A snow blower's chute turns on a fixed round flange. Three of these parts, spaced evenly, go round with the chute and stop it from lifting off. Radii are from the chute's axis.

- Flange: 74 mm outside radius, on a neck of 60 mm radius. The neck is welded in place below, so nothing closed can be slipped on.
- Each part hangs from two bosses on the chute's ring, at 81 mm radius and 10° to either side of the part's middle, with M6 screws through them. The bosses end 0.3 mm below the flange's underside.
- A fixed bracket stands at 98 mm radius.
- A person leaning on the chute can pull one part up against the flange with 400 N.
- Wet, grit, salt; slides on the flange.
- 60,000 a year.

A closed ring can't get past the flange, so each keeper is a short plate pushed in from outside. Its inner edge is an arc of 65.5 mm radius. That reaches 8.5 mm under the flange and stays 5.5 mm away from the neck.

The bosses set the running gap, so the plate can be flat: a single stamping from 3 mm mild steel with no bends. Two 6.6 mm holes, about 28 mm apart, keep it from turning.

Under 400 N the flange bears on the plate, on average, some 11 mm inside the screw line. Across the 48 mm width, less two holes, this bends the plate with 4,400 / 52 = 85 MPa, well below yield.

The outer corners are rounded to 5 mm and stay within 93 mm radius, clear of the bracket. I tumble the edges because the plate slides, and zinc plate it: a thick coat would use up part of the 0.3 mm gap.

CAD program (OpenSCAD, mm):

```openscad
// Keeper.

$fn = 96;

SIDES = [1, -1];  // to either side of the part's middle
M6 = 6.6;
PLATE = 3;
NECK_R = 58;
KEEPER_R = 81;
KEEPER_SPAN = 10;

function polar(r, angle) = [r * cos(angle), r * sin(angle)];

KEEPER_BOLTS = [for (s = SIDES) polar(KEEPER_R, s * KEEPER_SPAN)];

module neck() {
    circle(d = 2 * NECK_R + 15, $fn = 360);
}

module bolts() {
    for (p = KEEPER_BOLTS)
        translate(p)
            circle(d = M6);
}

module keeper() {
    translate([0, 0, -PLATE])
        linear_extrude(height = PLATE)
            difference() {
                offset(r = 5)
                    offset(delta = -5)
                        translate([56, -48 / 2])
                            square([KEEPER_R + 9 - 56, 48]);
                neck();
                bolts();
            }
}

keeper();
```
